We need 600 covers a year for the drives on a robot's outer arm, splash-proof at 0 to 45 °C. With the elbow axis as x 0, z from the table, and the nose toward −x, the cover stands on foam at z 289 along a rim with rounds of about 65 mm radius at x 0 and 48 mm at x −283, held by M4 screws at (−238, ±41.5), (20.7, ±48.8) and, on a bracket under the roof, (−94, ±19). It must clear a 40 mm motor at x −141 up to z 421 and let a panel of 120 × 54 mm, centred at x −24, lie level with its top at z 440, while the harness leaves the panel upward in a conduit to the robot's base; at x −275 a quill with a 43 mm collar dips into it down to z 344, and needs a well that ends at z 352 and carries a lip seal, which rides on the top face of the screw pulley at z 347.

The well, the deep screw seats and the rim must be one watertight piece, so I mould it in ABS with a 3 mm wall, about 2 mm at both ends of the well. It pulls straight off its core along z: the outside has 3° of draft, the screw flutes 1.5° and the well 1°.

The cover is 387 mm long, 121 mm wide and 151 mm high. Its roof is level over panel and bracket, then falls at 22° to the nose, just clearing the motor's front edge. The well is a sleeve of 46 mm bore at its mouth, 1.5 mm round the collar, and widens downward. Its lower end is 52.6 mm outside for the seal.

Flutes of 10 mm radius bring the four rim screws down to the foot of the wall, so short screws do. ABS grows more than the aluminium arm, about 0.4 mm over 259 mm for 25 K. The front holes are therefore 7 mm and the rear ones slots of 8.6 × 7 mm. A window 1 mm larger all round than the panel lets the cover lift off past it.

The model, in build123d:

```python
"""Arm cover."""

import functools
import math
from build123d import *

OUTER_LENGTH = 275
QUILL_X = -OUTER_LENGTH
RIM_FOAM_SET = 1
UP = (Align.CENTER, Align.CENTER, Align.MIN)
DOWN = (Align.CENTER, Align.CENTER, Align.MAX)


def tan(degrees):
    return math.tan(math.radians(degrees))


def polar(radius, degrees, x=0):
    return x + radius * math.cos(math.radians(degrees)), radius * math.sin(math.radians(degrees))


def both_sides(*points):
    return [(x, side * y) for x, y in points for side in (1, -1)]


BAND_TOP = 288
BAND_DRAFT = 3
NOSE_X, NOSE_R, TAIL_R, FLANK_R = -283, 51, 68, 3000
FLOOR = 244
FRONT_HOLES, REAR_HOLES = both_sides((-238, 41.5)), both_sides(polar(53, 67))
COVER_UNDER, COVER_TOP, COVER_INSET, COVER_WALL, COVER_EDGE = BAND_TOP + RIM_FOAM_SET, 440, 7.5, 3, 4
SLOPE, RIDGE_X, RIDGE_R = 22, -127, 60
CREASE_Z, SHOULDER_IN, SHOULDER_ARC, TAIL_CREASE_Z, TAIL_CHAMFER = 409, 13, 90, 426, 22
FLUTES, FLUTE_R, FLUTE_DRAFT, FLUTE_EDGE = both_sides((-238, 45.5), polar(55, 67)), 10, 1.5, 2
SLEEVE_D, SLEEVE_BORE, SLEEVE_TOP, SLEEVE_UNDER, SLEEVE_DRAFT, SLEEVE_BLEND = 50, 46, 418, 352, 1, 2.5
SLEEVE_END_D = 52.6
ROOF_HOLES = both_sides((-94, 19))
COVER_HOLE_D = 7
COVER_SLOT_L = 8.6
ROOF_HOLE_D = 9
USER_X = -24
USER_L = 120
USER_W = 54
USER_R = 10
USER_GAP = 1


def on_top(points, z):
    return [Pos(x, y, z) for x, y in points]


FLANK_X = ((FLANK_R - TAIL_R) ** 2 - (FLANK_R - NOSE_R) ** 2 + NOSE_X**2) / (2 * NOSE_X)
FLANK_CENTRE = Vector(FLANK_X, -math.sqrt((FLANK_R - TAIL_R) ** 2 - FLANK_X**2))


def outer_plan(inset, z):
    """Nose and tail rounds, joined by two long tangent arcs."""
    nose = Vector(NOSE_X, 0)
    a, b = nose + (nose - FLANK_CENTRE).normalized() * (NOSE_R - inset), -FLANK_CENTRE.normalized() * (TAIL_R - inset)
    with BuildSketch(Plane.XY.offset(z)) as sketch:
        with BuildLine():
            RadiusArc((a.X, -a.Y), (b.X, -b.Y), inset - FLANK_R)
            ThreePointArc((b.X, -b.Y), (TAIL_R - inset, 0), b)
            RadiusArc(b, a, inset - FLANK_R)
            ThreePointArc(a, (NOSE_X - NOSE_R + inset, 0), (a.X, -a.Y))
        make_face()
    return sketch.sketch


@functools.cache
def cover_body(wall):
    """The cover's outside, or with a wall the room inside it."""
    top, slope_drop = COVER_TOP - wall, wall / math.cos(math.radians(SLOPE))
    ridge = RIDGE_X + (slope_drop - wall) / tan(SLOPE)
    crease = FLANK_R - COVER_INSET - wall - (CREASE_Z - COVER_UNDER) * tan(BAND_DRAFT)
    tail = TAIL_R - COVER_INSET - wall - (TAIL_CREASE_Z - COVER_UNDER) * tan(BAND_DRAFT)
    with BuildPart() as body:
        extrude(outer_plan(COVER_INSET + wall, COVER_UNDER), COVER_TOP - COVER_UNDER + 5, taper=BAND_DRAFT)
        # roof: a slope from the nose to a level top
        with BuildSketch(Plane.XZ.offset(-TAIL_R)):
            with BuildLine():
                nose = (ridge - 220, top - 220 * tan(SLOPE))
                FilletPolyline(nose, (ridge, top), (TAIL_R, top), radius=RIDGE_R - wall)
                Polyline((TAIL_R, top), (TAIL_R, FLOOR), (nose[0], FLOOR), nose)
            make_face()
        extrude(amount=2 * TAIL_R, mode=Mode.INTERSECT)
        # shoulders along the flanks and round the tail
        with BuildSketch(Plane(FLANK_CENTRE, x_dir=(*polar(1, 84), 0), z_dir=(*polar(1, -6), 0))):
            with BuildLine():
                low, high = (crease + 1, CREASE_Z - 4), (crease - SHOULDER_IN - 2.5, COVER_TOP + 4)
                RadiusArc(low, high, -SHOULDER_ARC)
                Polyline(high, (crease + 20, high[1]), (crease + 20, low[1]), low)
            make_face()
        shoulder = revolve(axis=Axis(FLANK_CENTRE, (0, 0, 1)), revolution_arc=14, mode=Mode.SUBTRACT)
        add(shoulder.mirror(Plane.XZ), mode=Mode.SUBTRACT)
        with BuildSketch(Plane.XZ.rotated((0, 0, -89))):
            Polygon((tail + 5 * tan(TAIL_CHAMFER), TAIL_CREASE_Z - 5), (TAIL_R, TAIL_CREASE_Z - 5), (TAIL_R, TAIL_CREASE_Z + 20), (tail - 20 * tan(TAIL_CHAMFER), TAIL_CREASE_Z + 20), align=None)
        revolve(axis=Axis.Z, revolution_arc=178, mode=Mode.SUBTRACT)
        roof = [edge for face in body.faces() if face.normal_at().Z > 0.9 for edge in face.edges()]
        fillet([edge for edge in roof if roof.count(edge) == 1], max(COVER_EDGE - wall, 1.5))
        # flutes over the four screws
        rise = COVER_TOP + 5 - COVER_UNDER
        with Locations(*on_top(FLUTES, COVER_UNDER + COVER_WALL - wall)):
            Cone(FLUTE_R + wall, FLUTE_R + wall + rise * tan(FLUTE_DRAFT), rise, align=UP, mode=Mode.SUBTRACT)
        if not wall:
            walls = [face for face in body.faces().filter_by(GeomType.CONE) if min(math.dist((face.center().X, face.center().Y), at) for at in FLUTES) < 2 * FLUTE_R and face.area > 900]
            fillet([edge for face in walls for edge in face.edges() if edge.bounding_box().min.Z > COVER_UNDER + COVER_WALL - 0.1 and edge.bounding_box().max.Z > COVER_UNDER + COVER_WALL + 1], FLUTE_EDGE)
        # sleeve round the quill
        mouth, length = (SLEEVE_BORE if wall else SLEEVE_D) / 2, SLEEVE_TOP - SLEEVE_UNDER
        if wall:  # it runs on inside, and carries a seal that rides on the screw pulley
            with Locations((QUILL_X, 0, SLEEVE_UNDER)):
                Cone(SLEEVE_END_D / 2, SLEEVE_END_D / 2 + length * tan(SLEEVE_DRAFT), length, align=UP, mode=Mode.SUBTRACT)
        with Locations((QUILL_X, 0, SLEEVE_TOP)):
            Cone(mouth + length * tan(SLEEVE_DRAFT), mouth, length, align=DOWN)
        if not wall:
            fillet(body.edges(Select.NEW), SLEEVE_BLEND)
    return body.part


def hatch():
    """The screw holes, and the window round the user panel: it lets the cover slide up the conduit while the harness stays in place."""
    with BuildPart() as openings:
        with BuildSketch(Plane.XY.offset(COVER_TOP - COVER_WALL)):
            with Locations((USER_X, 0)):
                RectangleRounded(USER_L + 2 * USER_GAP, USER_W + 2 * USER_GAP, USER_R + USER_GAP)
        extrude(amount=COVER_WALL, taper=-3)
        with BuildSketch(Plane.XY.offset(COVER_UNDER)):
            with Locations(*FRONT_HOLES):
                Circle(COVER_HOLE_D / 2)
            with Locations(*REAR_HOLES):
                SlotOverall(COVER_SLOT_L, COVER_HOLE_D)
        extrude(amount=COVER_WALL)
        with Locations(*on_top(ROOF_HOLES, COVER_TOP - COVER_WALL)):
            Cylinder(ROOF_HOLE_D / 2, COVER_WALL, align=UP)
    return openings.part


with BuildPart() as cover:
    add(cover_body(0))
    add(cover_body(COVER_WALL), mode=Mode.SUBTRACT)
    add(hatch(), mode=Mode.SUBTRACT)

result = cover.part
```
